Wheel rim for a skid-steered plant robot, 200 a year. Measure along the axle from the outer face of its flange, outward positive.

**Fits**
- Axle flange: 76 mm across, six M6 threads on a 62 mm circle, pilot 35.94 mm
- Solid antistatic rubber tyre, 250 mm outside, from −40 to +40, bonded on. Its bore is 202 mm up to +32, then 184 mm.
- A 76 mm hub cap is screwed to the axle's end and bears on the rim

**Room**
- Screw heads on the body reach out to −42

**Loads**
- 1,275 N radially
- 890 N sideways at the tread while the robot turns on the spot
- Drive torque up to 112 Nm, where the tyre slips

Outdoors, hosed down, and where gas may be explosive: the robot's static charge drains from the axle through rim and tyre to the floor.

The side force decides the web. At the tread it makes 890 × 125 = 111 Nm, which bends the web where it leaves the 76 mm flange: 111,000 / (π × 38) = 930 N·mm per mm of edge, and 6 × 930 / 8² = 87 MPa in 8 mm of 6061-T6. That leaves a margin of more than two.

The web stands from 0 to +8, almost in the tyre's middle plane, so the wheel's weight hardly bends it. Six 6.6 mm holes take the M6 screws, and a 36 mm bore centres on the pilot.

The tyre seat is 202 mm across and steps down to 184 mm at +32. The rubber grips behind that step, which backs the bond against inward side force. The inner barrel is 5 mm thick and ends at −39, clear of the screw heads. Outside, the dish opens to 164 mm.

All but the six holes is turned from bar in two chuckings, with seat, hub face and bore in the first, so the tyre runs true. Then it is painted, with the tyre seat and its step, the bore, and both faces of the web within 76 mm masked. Paint would fill the bore's 0.06 mm of play, weaken the tyre's bond, let the screws work loose and block the static charge. The bonding agent must conduct too.

CAD program (FreeCAD, mm):

```python
"""Rim. Its z runs outward along the axle; the flange's outer face, the brief's 0, lies at z = 280."""

import math
import FreeCAD as App
import Part
from FreeCAD import Vector

CLEAR = {3: 3.4, 4: 4.5, 5: 5.5, 6: 6.6, 8: 9}
TYRE_IN = 240
TYRE_OUT = 320
TYRE_SEAT = 101
RIM_R, RIM_LIP, DISH_R, WEB_IN, WEB_OUT = 92, 312, 79, 280, 288
WHEEL_PCD = 62
HUB_PILOT = 18


def ring(pcd, count, start=0):
    return [(pcd / 2 * math.cos(math.radians(start + 360 * k / count)), pcd / 2 * math.sin(math.radians(start + 360 * k / count))) for k in range(count)]


def turned(profile):
    """Revolves (radius, z) points about z; a third number chamfers that corner."""
    points = []
    for before, p, after in zip([profile[-1], *profile], profile, [*profile[1:], profile[0]]):
        here = Vector(p[0], 0, p[1])
        if len(p) > 2:
            for q in (before, after):
                points.append(here + (Vector(q[0], 0, q[1]) - here).normalize() * p[2])
        else:
            points.append(here)
    face = Part.Face(Part.makePolygon(points + [points[0]]))
    return face.revolve(Vector(0, 0, 0), Vector(0, 0, 1), 360)


rim = turned([(HUB_PILOT, WEB_IN, 0.7), (TYRE_SEAT - 5, WEB_IN), (TYRE_SEAT - 5, TYRE_IN + 1, 1), (TYRE_SEAT, TYRE_IN + 1, 1), (TYRE_SEAT, RIM_LIP, 1), (RIM_R, RIM_LIP), (RIM_R, TYRE_OUT, 1),
              (DISH_R + 3, TYRE_OUT, 2), (DISH_R + 3, WEB_OUT + 14), (DISH_R - 5, WEB_OUT + 8), (DISH_R - 7, WEB_OUT), (HUB_PILOT, WEB_OUT)])
holes = [Part.makeCylinder(CLEAR[6] / 2, WEB_OUT - WEB_IN, Vector(x, y, WEB_IN)) for x, y in ring(WHEEL_PCD, 6, 30)]

result = rim.cut(holes)
Part.show(result)
```
